This cover closes the rear of a piston pump's housing and carries its ports, rear bearing and valve plate; 8,000 are needed a year. Measured from the joint face and the shaft's axis, the housing offers a 126 mm bore, 8 deep, M12 threads at ±57 across and ±58 up, and, on the suction side, a 4 mm dowel hole at 37 across, 66 up. The valve plate (96 mm) lies 7 ahead of the joint; on a 35 mm radius it has a 140° inlet and, opposite, five 12° outlets at 32° pitch; a 4.2 mm dowel hole lies 43.5 up. The bearing cup, 47 x 12, backs up 2 behind the joint. SAE code 61 ports, 2 inch suction and 1 inch pressure, face opposite sides, 42 behind the joint and 84 out. A control boss needs 54 mm of width above 65 up. Outlet oil at 250 bar, 315 peak, also feeds a 4 mm hole at 37 across, 66 up, on the pressure side. Thrust peaks at 36 kN.

Two curved oil ways have to turn from the valve plate to the sides, so I cast the cover in sand with cored galleries. Ductile iron suits the tension that 315 bar puts between them. One long outlet would leave the bearing's hub tied to the rim only at its ends. I mill five separate mouths instead, which leaves four bridges 5.2 mm wide and 20 deep. Over that depth, 250 bar on the mouths' 51 mm of projected width pushes with about 25 kN, or some 75 MPa along the slanting bridges. The gallery behind adds to this, so the casting needs a pressure test.

The flange is 27 mm thick under the screws' heads. A 125.96 mm spigot with an O-ring groove centres the cover, and a dowel sets its angle. The face under the valve plate is lapped, since it seals metal to metal. A 30 mm cored hollow behind the shaft's end takes out the thickest lump of iron. The feed is a straight drilling from the top, closed by a plug, which meets a second one from the joint. The cast boss round that plug is 20 mm wide at its foot, which keeps it 27 mm across, just outside the room that the control boss needs. A 22 mm foot would reach in to 26 mm, 1 mm into that room.

CAD program (CadQuery, mm):

```python
"""End cover.

x runs rearward along the shaft from the pump's mounting face, so the joint face lies at x = 152.
y points to the pressure side and z up, both from the shaft's axis.
"""

import math
import cadquery as cq


def tan(degrees):
    return math.tan(math.radians(degrees))


class Port:
    """A port's side, its bore, and the spacing, size and thread of its screws."""

    def __init__(self, side, d, long, short, screw, pitch, thread):
        self.side, self.d, self.long, self.short = side, d, long, short
        self.screw, self.pitch, self.thread = screw, pitch, thread


X, Y, Z = cq.Vector(1, 0, 0), cq.Vector(0, 1, 0), cq.Vector(0, 0, 1)
DRAFT, STOCK = 1.5, 2.5
DRILL_POINT = 0.3  # height of a 118 degree point, in diameters
REAR_BEARING_OD = 47  # ISO 355 30204
SMALL_PLUG_D, SMALL_PLUG_PITCH, SMALL_PLUG_LENGTH = 10, 1, 8
COVER_SCREW_D, COVER_SCREW_HEAD = 12, 18
SQUEEZE = 0.8  # an O-ring's groove is this many cords deep
PORT_RING = (5, 1.5)
PLUG_RING = (9, 1.5)
COVER_RING = (122, 2.5)
JOINT_X, JOINT_Y, JOINT_Z, JOINT_R = 152, 78, 74, 23
REAR_BORE_D = 126
COVER_SCREWS = [(y, z) for y in (-57, 57) for z in (-58, 58)]
PITCH_R = 35
CUP_FIT = 0.025
BARREL_X = 75
BARREL_L = 65
PLATE_X = BARREL_X + BARREL_L
PLATE_T = 5
KIDNEY_ARC = 140
OUTLETS = 5
OUTLET_ARC = 12
OUTLET_ANGLES = [(k - OUTLETS // 2) * (KIDNEY_ARC - OUTLET_ARC) / (OUTLETS - 1) for k in range(OUTLETS)]  # from the middle of the pressure side
DOWEL = (4, 12)
DOWEL_R = 43.5
DOWEL_SEAT_D = 3.97
SUCTION = Port(-1, 50, 77.8, 42.9, 12, 1.75, 20)  # 2 inch
PRESSURE = Port(1, 25, 52.4, 26.2, 10, 1.5, 17)  # 1 inch
PORT_X, PORT_Y, PORT_FLOOR_Y = 194, 84, 22
COVER_T, BLOCK_X, BLOCK_Y, BLOCK_Z, BLOCK_CORNER = 27, 234, 72, 52, (15, 19)
DOME_R, DOME_X, HOLLOW_D, HOLLOW_X = 51, 212, 30, 186
SPIGOT_X, SPIGOT_D, SPIGOT_GROOVE = PLATE_X + PLATE_T, REAR_BORE_D - 0.04, (2, 3.15)  # groove: from the tip, wide
REAR_CUP_X, SHAFT_ROOM = SPIGOT_X + 9, (40, 4)
GALLERY_ARC, GALLERY_W, MOUTH_W = 138, (4, 13), 7  # the mouths are milled to size
GALLERY_X, GALLERY_R = {SUCTION: 156, PRESSURE: 165}, (2, 6)  # radii at the pressure gallery's roof and floor
MOUTHS = {SUCTION: ([180], KIDNEY_ARC), PRESSURE: (OUTLET_ANGLES, OUTLET_ARC)}
NOTCH_Y, NOTCH_Z = 27, 65  # room for the control boss
FEED_Y, FEED_Z, DROP_X, DROP_Z = 37, 66, 166, 78  # outlet oil to the compensator
COVER_DOWEL_AT = (JOINT_X, -FEED_Y, FEED_Z)
PASSAGE_D = 4


def drilled(at, along, d, depth, tap=0, thread=0, seat=None, sink=0):
    """The room that a drilling takes."""
    steps = [seat] * bool(seat) + [(tap, thread)] * bool(tap) + [(d, depth)]
    tops = [-1] + [bottom for _, bottom in steps]
    outline = [corner for (wide, bottom), top in zip(steps, tops) for corner in ((wide / 2, top), (wide / 2, bottom))]
    if sink:
        outline[:1] = [(sink / 2 + 1, -1), (tap / 2, (sink - tap) / 2)]
    outline = [(0, -1), *outline, (0, depth + DRILL_POINT * d)]
    room = cq.Workplane("XZ").polyline(outline).close().revolve(360, (0, 0, 0), (0, 1, 0))
    return room.val().moved(cq.Location(cq.Plane(origin=at, normal=along)))


def tapped(at, along, d, pitch, thread, seat=None, sink=0):
    return drilled(at, along, round(d - pitch + 0.01, 1), thread + 2 * pitch, d, thread, seat, sink)


def ring_seat(ring):
    return ring[0] + 2 * ring[1], SQUEEZE * ring[1]


def plug_port(at, along):
    return tapped(at, along, SMALL_PLUG_D, SMALL_PLUG_PITCH, SMALL_PLUG_LENGTH + 1.5 * SMALL_PLUG_PITCH, ring_seat(PLUG_RING))


def polar(r, angle):
    return r * math.cos(math.radians(angle)), r * math.sin(math.radians(angle))


def kidneys(x0, x1, angles, arc, width):
    """Slots on the pistons' pitch circle, between two planes across the shaft."""
    inner, outer = PITCH_R - width / 2, PITCH_R + width / 2
    slots = cq.Workplane("YZ", origin=(x0, 0, 0))
    for middle in angles:
        start, end = middle - arc / 2, middle + arc / 2
        slots = (
            slots.moveTo(*polar(outer, start))
            .threePointArc(polar(outer, middle), polar(outer, end))
            .tangentArcPoint(polar(inner, end), relative=False)
            .threePointArc(polar(inner, middle), polar(inner, start))
            .tangentArcPoint(polar(outer, start), relative=False)
            .close()
        )
    return slots.extrude(x1 - x0)


def drafted_slab(x0, x1, draft=DRAFT):
    """All between two planes across the shaft, which lean together above and below the parting plane."""
    lean = 120 * tan(draft)
    return (
        cq.Workplane("XZ")
        .polyline([(x0, 0), (x0 + lean, -120), (x1 - lean, -120), (x1, 0), (x1 - lean, 120), (x0 + lean, 120)])
        .close()
        .extrude(120, both=True)
    )


def port_pad():
    """A port's flange, which narrows toward the cover's middle."""
    corner_x, corner_z = BLOCK_X - BLOCK_CORNER[0], BLOCK_Z - BLOCK_CORNER[1]
    half = [(JOINT_X + 2, BLOCK_Z), (corner_x, BLOCK_Z), (BLOCK_X - 1, corner_z)]
    tip = (JOINT_X + 0.5, 0)
    outline = (
        cq.Sketch()
        .polygon([tip, *[(x, -z) for x, z in half], (BLOCK_X, 0), *reversed(half), tip])
        .vertices(cq.selectors.BoxSelector((PORT_X, -BLOCK_Z - 1, -1), (BLOCK_X - 0.5, BLOCK_Z + 1, 1)))
        .fillet(10)
    )
    section = cq.Workplane("XZ", origin=(0, BLOCK_Y, 0)).placeSketch(outline)
    slab = drafted_slab(BLOCK_Y - 17.5, PORT_Y + 1.4 * STOCK).rotate((0, 0, 0), (0, 0, 1), 90).translate((PORT_X, 0, 0))
    return section.extrude(-20).union(section.extrude(18, taper=12)).intersect(slab)


def cover_outside():
    """The cover's outer form as cast, with stock on the faces that are machined."""
    front, back = JOINT_X - 2 * STOCK, JOINT_X + COVER_T + STOCK + 0.5

    # the upper half, drafted from the parting plane, and its mirror image
    high = JOINT_Y - JOINT_Z * tan(DRAFT)
    section = (
        cq.Sketch()
        .polygon([(-JOINT_Y, 0), (JOINT_Y, 0), (high, JOINT_Z), (-high, JOINT_Z), (-JOINT_Y, 0)])
        .vertices(">Y")
        .fillet(JOINT_R)
    )
    cover = (
        cq.Workplane("YZ", origin=(front - 1, 0, 0))
        .placeSketch(section)
        .extrude(40)
        .intersect(drafted_slab(front, back))
        .faces(">X")
        .edges("not <Z")
        .fillet(5)
        .mirror("XY", (0, 0, 0), union=True)
    )

    wide = NOTCH_Y + 4
    narrow = wide - 13 / tan(73)
    notch = (
        cq.Workplane("YZ", origin=(front - 1, 0, 0))
        .polyline([(-narrow, NOTCH_Z), (narrow, NOTCH_Z), (wide, NOTCH_Z + 13), (-wide, NOTCH_Z + 13)])
        .close()
        .extrude(40)
    )
    spigot = (
        cq.Workplane("YZ", origin=(JOINT_X, 0, 0))
        .circle(SPIGOT_D / 2 + 2)
        .extrude(-20)
        .intersect(drafted_slab(SPIGOT_X - 1.5 * STOCK, JOINT_X - 0.5))
    )
    cover = cover.cut(notch).union(spigot)

    dome = (
        cq.Workplane("XY")
        .polyline([(back - 5, 0), (back - 5, DOME_R + 2), (DOME_X, DOME_R - 1), (DOME_X, 0)])
        .close()
        .revolve(360, (0, 0, 0), (1, 0, 0))
        .edges(">X")
        .fillet(10)
        .intersect(drafted_slab(0, DOME_X - 0.1))
    )
    barrel = cq.Workplane("XZ", origin=(PORT_X, 0, 0)).circle(SUCTION.d / 2 + 8).extrude(BLOCK_Y, both=True)
    pad = port_pad()
    heads = (  # room for the screws' heads
        cq.Workplane("YZ", origin=(JOINT_X + COVER_T, 0, 0))
        .pushPoints(COVER_SCREWS)
        .circle(COVER_SCREW_HEAD / 2 + 1.5)
        .extrude(60)
    )
    ports = dome.union(barrel).union(pad).union(pad.mirror("XZ", (0, 0, 0))).cut(heads)

    def at_root(edge):
        """Whether the ports rise from the cover's back at this edge, clear of the screws."""
        x, y, z = edge.positionAt(0.5).toTuple()
        on_back = abs(x - back + abs(z) * tan(DRAFT)) < 0.01
        return on_back and (abs(y) < 30 and abs(z) < 60 or abs(y) < 66 and abs(z) < 40)

    cover = cover.union(ports).edges().filter(at_root).fillet(3)
    # the boss round the feed's plug: its foot is sunk in the flange, and stays out of the control boss's room
    return cover.union(cq.Solid.makeCone(FEED_Y - NOTCH_Y, 9, 16, pnt=cq.Vector(DROP_X, FEED_Y, DROP_Z - 14), dir=Z))


def cover_gallery(port):
    """The cored way from a port to its kidney."""
    gallery = kidneys(GALLERY_X[port], PORT_X + 4, [90 - 90 * port.side], GALLERY_ARC, GALLERY_W[1])
    if port is PRESSURE:
        for end, radius in zip(("<X", ">X"), GALLERY_R):
            gallery = gallery.edges(end).fillet(radius)
    angles, arc = MOUTHS[port]
    mouths = kidneys(SPIGOT_X - 10, GALLERY_X[port] + 1, angles, arc + GALLERY_ARC - KIDNEY_ARC, GALLERY_W[0])
    bore = (
        cq.Workplane("XZ", origin=(PORT_X, port.side * PORT_FLOOR_Y, 0))
        .circle(port.d / 2)
        .extrude(-port.side * (PORT_Y + 30 - PORT_FLOOR_Y))
        .edges(cq.selectors.NearestToPointSelector((PORT_X, 0, 0)))
        .fillet(port.d / 4)
    )
    return gallery.union(mouths).union(bore)


def cover_hollow():
    """Cored behind the shaft's end, where the metal would be thickest."""
    return (
        cq.Workplane("YZ", origin=(HOLLOW_X, 0, 0))
        .circle(HOLLOW_D / 2)
        .extrude(-(HOLLOW_X - SPIGOT_X + 10))
        .edges(">X")
        .fillet(HOLLOW_D / 3)
    )


DROP_AT = (DROP_X, FEED_Y, DROP_Z)
COVER_HOLES = {
    "screws": [drilled((JOINT_X, y, z), X, COVER_SCREW_D + 1.5, COVER_T + 3) for y, z in COVER_SCREWS],
    "dowels": [drilled(at, X, DOWEL_SEAT_D, DOWEL[1] - PLATE_T + 2) for at in ((SPIGOT_X, 0, DOWEL_R), COVER_DOWEL_AT)],
    "feed": [drilled((JOINT_X, FEED_Y, FEED_Z), X, PASSAGE_D, DROP_X - JOINT_X, seat=ring_seat(PORT_RING))],
    "drop plug": [plug_port(DROP_AT, Z * -1)],
    "drop": [drilled(DROP_AT, Z * -1, 8.5, DROP_Z - 15)],
    **{port: [tapped((PORT_X + a * port.short / 2, port.side * PORT_Y, b * port.long / 2), Y * -port.side, port.screw, port.pitch, port.thread,
                     sink=port.screw + 0.6) for a in (-1, 1) for b in (-1, 1)] for port in (SUCTION, PRESSURE)},
}
SPIGOT_GROOVE_D = REAR_BORE_D - 2 * SQUEEZE * COVER_RING[1]

groove = SPIGOT_X + SPIGOT_GROOVE[0], SPIGOT_X + sum(SPIGOT_GROOVE)
r, cup, room = SPIGOT_D / 2, (REAR_BEARING_OD - CUP_FIT) / 2, REAR_CUP_X + SHAFT_ROOM[1]

cover = cover_outside().cut(cover_gallery(SUCTION)).cut(cover_gallery(PRESSURE)).cut(cover_hollow())

front = (
    cq.Workplane("XY")
    .polyline([(130, 0), (130, 120), (JOINT_X, 120), (JOINT_X, r), (groove[1], r), (groove[1], SPIGOT_GROOVE_D / 2),
               (groove[0], SPIGOT_GROOVE_D / 2), (groove[0], r), (SPIGOT_X, r), (SPIGOT_X, cup), (REAR_CUP_X, cup),
               (REAR_CUP_X, SHAFT_ROOM[0] / 2), (room, SHAFT_ROOM[0] / 2), (room, 0)])
    .close()
    .revolve(360, (0, 0, 0), (1, 0, 0))
)
cover = cover.cut(front)

for port, (angles, arc) in MOUTHS.items():
    cover = cover.cut(kidneys(SPIGOT_X, GALLERY_X[port] + 1, angles, arc, MOUTH_W))

for side in (-1, 1):
    cover = cover.cut(cq.Workplane("XY").box(150, 10, 150).translate((PORT_X, side * (PORT_Y + 5), 0)))

spot_r = COVER_SCREW_HEAD / 2 + 1
cover = cover.cut(cq.Workplane("XY", origin=DROP_AT).circle(spot_r).extrude(10))
cover = cover.cut(cq.Workplane("YZ", origin=(JOINT_X + COVER_T, 0, 0)).pushPoints(COVER_SCREWS).circle(spot_r).extrude(10))

for holes in COVER_HOLES.values():
    for hole in holes:
        cover = cover.cut(hole)

result = cover
```
